Cover for a gas regulator, 1,500 a year. Datum: centre of the panel plane; x across, y along, z up.

- Body: 26.9 wide, 47 long between end blocks, top at z 30. M2.5 threads in its side at y ±14, z 13.
- Valve and wires reach z 118; total width with lid and paint 28.6 at most.
- A flat lid closes the side at x −13.45. It needs M2.5 threads at y ±17.8, z 54 and 88, and y ±17, z 120.5.
- Top, z 126: 12 mm connector with a flat 5.3 from its axis, toward −y, at y 12.5; 6 mm access at y −17.5, −9.5, −1.5; lamps, 3 mm, at x 8.2, y −2.4 and 2.2.
- A stiffening plate screws under the top at x ±8.2, y ±19.3, and takes a 40 N push on the plug.
- Flush screw heads. Fitted from above; a cable is plugged in from the open side.

The width decides the sheet: between 26.9 and 28.6 mm there is 0.85 mm a side, so I take 0.8 mm DC01 and 25 µm of paint, 28.55 mm in all.

One blank folds into a side wall, two end walls and the top. The side wall runs down over the body to z 4; the end walls stop at 30.3, just above it. At 46.6 mm long the case ends 0.2 mm short of each end block in plan; beside the blocks the side wall is cut back to 43.8 mm and clears them by 1.6 mm.

The open side needs threads, so the end walls carry inward tabs, 9 mm wide, and the top has two more that let the lid tie its free corners. Sheet alone is too thin to tap; formed collars make the threads 1.6 mm deep, 3.5 pitches. Turret punching makes the holes and these collars on one machine.

Countersinks are only 3.8 mm across, for small-head screws, and go 0.5 mm deep. Slots at the ends of the tabs' folds stop tearing.

The model, in build123d:

```python
"""Case."""

from build123d import *

LENGTH, WIDTH, HEIGHT = 105, 28.5, 126  # under 28.6 wide when painted
BLOCK_L = 29
DECK = 30
BODY_L = LENGTH - 2 * BLOCK_L
GAS_Z = 13
SMALL_TAP = (2.5, 0.45, 4.8, 6)
SHEET = 0.8
BODY_W = WIDTH - 2 * SHEET
BEND_R = 0.5
COVER_L = BODY_L - 0.4
SKIRT_Z = 4
WALL_Z = DECK + 0.3
SEAM = 0.2
TAB_Z, RELIEF_W, RELIEF_DEEP, CORNER = (46, 96), 2, 2.1, 1.4
TAB_W, COLLAR_H, SINK_D, SINK_HOLE = 9, 0.8, 3.8, 2.8
SKIRT_SCREWS = [(y, GAS_Z) for y in (-14, 14)]
TAB_SCREWS = [(y, z) for y in (-17.8, 17.8) for z in (54, 88)]
TOP_TAB_L, TOP_SCREWS = 6.8, [(y, 120.5) for y in (-17, 17)]  # the lid ties both free corners of the top
PLUG_Y = 12.5
PLUG_HOLE = 12.2
PLUG_FLAT = 5.4
SIDE_X = 8.2
PLATE_SCREWS = [(s * SIDE_X, y) for s in (-1, 1) for y in (-19.3, 19.3)]
DIALS, DIAL_HOLE = [(0, y) for y in (-17.5, -9.5, -1.5)], 6
LAMPS, LAMP_HOLE = [(SIDE_X, y) for y in (-2.4, 2.2)], 3.4
STANDING = (Align.CENTER, Align.CENTER, Align.MIN)
CUT = Mode.SUBTRACT


def rod(d, z0, z1, mode=Mode.ADD):
    with Locations((0, 0, z0)):
        Cylinder(d / 2, z1 - z0, align=STANDING, mode=mode)


def facing(way, *points):
    return [Plane(point, z_dir=way).location for point in points]


def plug_hole():
    with BuildSketch() as hole:
        Circle(PLUG_HOLE / 2)
        split(bisect_by=Plane.ZX.offset(-PLUG_FLAT))
    return hole.sketch


x, y, inner, hole = WIDTH / 2, COVER_L / 2, BODY_W / 2, plug_hole()
with BuildPart() as case:
    with BuildSketch(Plane.XY.offset(SKIRT_Z)):  # side and end walls
        with Locations((x - WIDTH, 0)):
            RectangleRounded(2 * WIDTH, COVER_L, BEND_R + SHEET)
            RectangleRounded(2 * (WIDTH - SHEET), COVER_L - 2 * SHEET, BEND_R, mode=CUT)
    extrude(amount=HEIGHT - SHEET - SEAM - SKIRT_Z)
    with Locations((x, 0, HEIGHT - BEND_R - SHEET)):
        Box(2 * CORNER, COVER_L, CORNER, align=STANDING, mode=CUT)
    with BuildSketch(Plane.XZ):  # top
        with Locations((x - WIDTH, HEIGHT - WIDTH)):
            RectangleRounded(2 * WIDTH, 2 * WIDTH, BEND_R + SHEET)
            RectangleRounded(2 * (WIDTH - SHEET), 2 * (WIDTH - SHEET), BEND_R, mode=CUT)
        split(bisect_by=Plane.ZX.offset(HEIGHT - BEND_R - SHEET))
    extrude(amount=y, both=True)
    split(bisect_by=Plane.YZ.offset(-inner))
    with Locations((x, y, HEIGHT), (x, -y, HEIGHT)):  # corner reliefs
        Box(2 * CORNER, 2 * CORNER, 2 * CORNER, mode=CUT)
    with Locations((0, y), (0, -y)):  # the end walls stop over the body
        Box(2 * WIDTH, 2 * CORNER, WALL_Z, align=STANDING, mode=CUT)
    with Locations((-inner, 0, TAB_Z[0])):
        Box(2 * (BEND_R + SHEET), COVER_L, TAB_Z[1] - TAB_Z[0], align=STANDING, mode=CUT)
    with BuildSketch(Plane.XY.offset(TAB_Z[0])):  # tabs that carry the lid
        RectangleRounded(BODY_W, COVER_L, BEND_R + SHEET)
        RectangleRounded(BODY_W - 2 * SHEET, COVER_L - 2 * SHEET, BEND_R, mode=CUT)
        Rectangle(WIDTH, COVER_L - 2 * TAB_W, mode=CUT)
        split(bisect_by=Plane.YZ, keep=Keep.BOTTOM)
    extrude(amount=TAB_Z[1] - TAB_Z[0])
    with BuildSketch(Plane.XZ), Locations((-inner, TAB_Z[0] - RELIEF_W / 2), (-inner, TAB_Z[1] + RELIEF_W / 2)):
        SlotOverall(2 * RELIEF_DEEP, RELIEF_W)
    extrude(amount=y, both=True, mode=CUT)
    with Locations(*[(-inner, at, HEIGHT) for at, _ in TOP_SCREWS]):
        Box(2 * (BEND_R + SHEET), TOP_TAB_L, 2 * CORNER, mode=CUT)
    with BuildSketch(*[Plane.XZ.offset(at) for at, _ in TOP_SCREWS]):
        RectangleRounded(BODY_W, 2 * HEIGHT, BEND_R + SHEET)
        RectangleRounded(BODY_W - 2 * SHEET, 2 * (HEIGHT - SHEET), BEND_R, mode=CUT)
        with Locations((-inner, HEIGHT)):
            Rectangle(WIDTH, 2 * TAB_W, mode=Mode.INTERSECT)
    extrude(amount=TOP_TAB_L / 2, both=True)
    with BuildSketch(Plane.XY.offset(HEIGHT)), Locations(*[(-inner, at) for at, _ in TOP_SCREWS]), GridLocations(0, TOP_TAB_L + RELIEF_W, 1, 2):
        SlotOverall(2 * RELIEF_DEEP, RELIEF_W)
    extrude(amount=-SHEET, mode=CUT)
    with Locations(*facing((1, 0, 0), *[(-inner, *at) for at in TAB_SCREWS + TOP_SCREWS])):
        rod(SMALL_TAP[0] + SHEET, 0, SHEET + COLLAR_H)
        rod(SMALL_TAP[0], 0, SHEET + COLLAR_H, CUT)
    with Locations(*facing((1, 0, 0), *[(x, *at) for at in SKIRT_SCREWS])):
        CounterSinkHole(SINK_HOLE / 2, SINK_D / 2, SHEET, 90)
    with Locations(*[(*at, HEIGHT) for at in PLATE_SCREWS]):
        CounterSinkHole(SINK_HOLE / 2, SINK_D / 2, SHEET, 90)
    with BuildSketch(Plane.XY.offset(HEIGHT)):
        with Locations((0, PLUG_Y)):
            add(hole)
        with Locations(*DIALS):
            Circle(DIAL_HOLE / 2)
        with Locations(*LAMPS):
            Circle(LAMP_HOLE / 2)
    extrude(amount=-SHEET, mode=CUT)

result = case.part
```
